Underneath a floor robot, a door closes the bay of an 18650 cell. The owner opens it with a small screwdriver every few years. Origin: the bay's centre, level with the robot's underside; z up, in mm.

- Opening in the 1.6 thick floor: x ±11.7, y −38.7 to 43.2. A round lobe, 10.4 wide, runs to a screw post at y −46. A finger scoop adds a lobe of radius 9.5 about (−14, −26.5).
- Screw post: 2.3 screw, end face at z 3.4, in a pocket 7.8 across.
- Past the front edge, two openings at x ±7, 4.6 wide, reach 2.8 over the floor's inner face.
- Cell: 65 long, up to 19.0 across, axis at z 11.3, 40 g.
- In a fall, taken as 100 g, it strikes the door with about 40 N.
- Nothing may stand below the underside.
- 200,000 a year.

The door fills the opening flush, 1.6 mm thick, with 0.25 mm of gap round it. A moulding in ABS follows the lobes at no extra cost.

One screw is quick for the owner, so the front end hooks in. Two tabs, 4 mm wide and 1.2 thick, reach 1.8 mm over the floor. In a fall the front takes half of 40 N, 10 N on each tab. Even at its tip that bends a tab with 10 × 2.05 / 0.96 = 21 MPa, within what ABS bears.

The screw's head must not stand out, so its seat is sunk: a raised cup meets the post's face at 3.4 mm and keeps 1.2 mm of plastic under the head.

Two saddles, curved to the thickest permitted cell, cross the inside at y ±20. They take its blow, which bends the plate with 20 N × 24 mm / 9.8 mm³ = 49 MPa. That is at ABS's limit, so the fall has to be tested.

The part in build123d (millimetres):

```python
"""Cell door. Here the robot's underside lies at z = 6, so heights are 6 more than in the brief; x and y are the same."""

import math
from functools import cache
from build123d import *

WALL, THIN, DRAFT, FINE_DRAFT = 1.6, 1.2, 1.0, 0.6
CLEAR_D = 2.7
HEIGHT = 51.0
FLOOR_Z = 6.0
FLOOR_TOP = FLOOR_Z + WALL
CELL_L = 65.0
CELL_MOST_D = 19.0
CELL_Z = 17.3
DOOR_HALF, DOOR_REAR, DOOR_FRONT, DOOR_TAB_X, DOOR_SCREW_Y, DOOR_SEAT_Z = 11.5, -38.5, 43.0, 7.0, -46.0, 9.4
SCOOP_X = -14.0
SCOOP_Y = -26.5
SCOOP_W = 16.0
SIDES = (1, -1)


def turned(*corners):
    """A solid of revolution about Z through corners (r, z) or (r, z, fillet radius)."""
    with BuildPart() as solid:
        with BuildSketch(Plane.XZ) as section:
            Polygon(*[c[:2] for c in corners], align=None)
            for r, z, radius in [c for c in corners if len(c) == 3 and c[2] > 0]:
                fillet(section.vertices().sort_by_distance((r, z, 0))[0], radius)
        revolve(axis=Axis.Z)
    return solid.part


def post(d, root, tip, angle=FINE_DRAFT, lead=0.0):
    """A drafted boss or core pin, d across at its tip, which has a chamfer of lead."""
    spread, way = abs(tip - root) * math.tan(math.radians(angle)), math.copysign(1, tip - root)
    end = [(d / 2, tip - way * lead), (d / 2 - lead, tip)] if lead else [(d / 2, tip)]
    return turned((0, root), (d / 2 + spread, root), *end, (0, tip))


def drafted(outline, root, tip, angle=DRAFT):
    """The outline at height root, narrowing by the draft toward height tip."""
    with BuildPart() as solid:
        extrude(Pos(0, 0, root) * outline, amount=tip - root, dir=(0, 0, 1))
        if angle:
            walls = [f for f in solid.faces() if abs(f.normal_at().Z) < 0.5]
            draft(walls, Plane(origin=(0, 0, root), z_dir=(0, 0, tip - root)), angle)
    return solid.part


def panel(x0, x1, y0, y1, corner=0.0):
    with BuildSketch() as outline:
        with Locations(((x0 + x1) / 2, (y0 + y1) / 2)):
            Rectangle(abs(x1 - x0), abs(y1 - y0))
        if corner:
            fillet(outline.vertices(), corner)
    return outline.sketch


def block(x0, x1, y0, y1, root, tip, corner=0.0, angle=DRAFT):
    return drafted(panel(x0, x1, y0, y1, corner), root, tip, angle)


def scoop_outline(grow=0.0):
    """Room for a fingertip beside the cell, about the bay's middle."""
    with BuildSketch() as outline:
        with Locations((SCOOP_X, SCOOP_Y)):
            Circle(SCOOP_W / 2 + grow)
            Rectangle(-SCOOP_X - 3, SCOOP_W + 2 * grow, align=(Align.MIN, Align.CENTER))
    return outline.sketch


def door_outline(grow=0.0):
    with BuildSketch() as outline:
        add(panel(-DOOR_HALF - grow, DOOR_HALF + grow, DOOR_REAR - grow, DOOR_FRONT + grow, 2.5 + grow))
        with Locations((0, DOOR_SCREW_Y + 5)):
            SlotCenterToCenter(10, 10 + 2 * grow, rotation=90)
        add(scoop_outline(1.3 + grow))
    return outline.sketch


@cache
def make_cell_door():
    with BuildPart() as door:
        add(drafted(door_outline(-0.05), FLOOR_Z, FLOOR_TOP))
        with Locations((0, DOOR_SCREW_Y)):  # sunk seat of the screw
            add(post(7.3, FLOOR_TOP, DOOR_SEAT_Z))
            add(post(4.9, FLOOR_Z, DOOR_SEAT_Z - THIN), mode=Mode.SUBTRACT)
            Hole(CLEAR_D / 2, HEIGHT)
        for s in SIDES:
            add(block(s * DOOR_TAB_X - 2, s * DOOR_TAB_X + 2, DOOR_FRONT - 2.6, DOOR_FRONT + 2, FLOOR_TOP, FLOOR_TOP + THIN))  # tab
            add(block(-6.5, 6.5, s * 20 - 0.65, s * 20 + 0.65, FLOOR_TOP, FLOOR_TOP + 1.8))  # saddle
        with Locations((0, 0, CELL_Z)):
            Cylinder(CELL_MOST_D / 2, CELL_L, rotation=(90, 0, 0), mode=Mode.SUBTRACT)
    return door.part


result = make_cell_door()
```
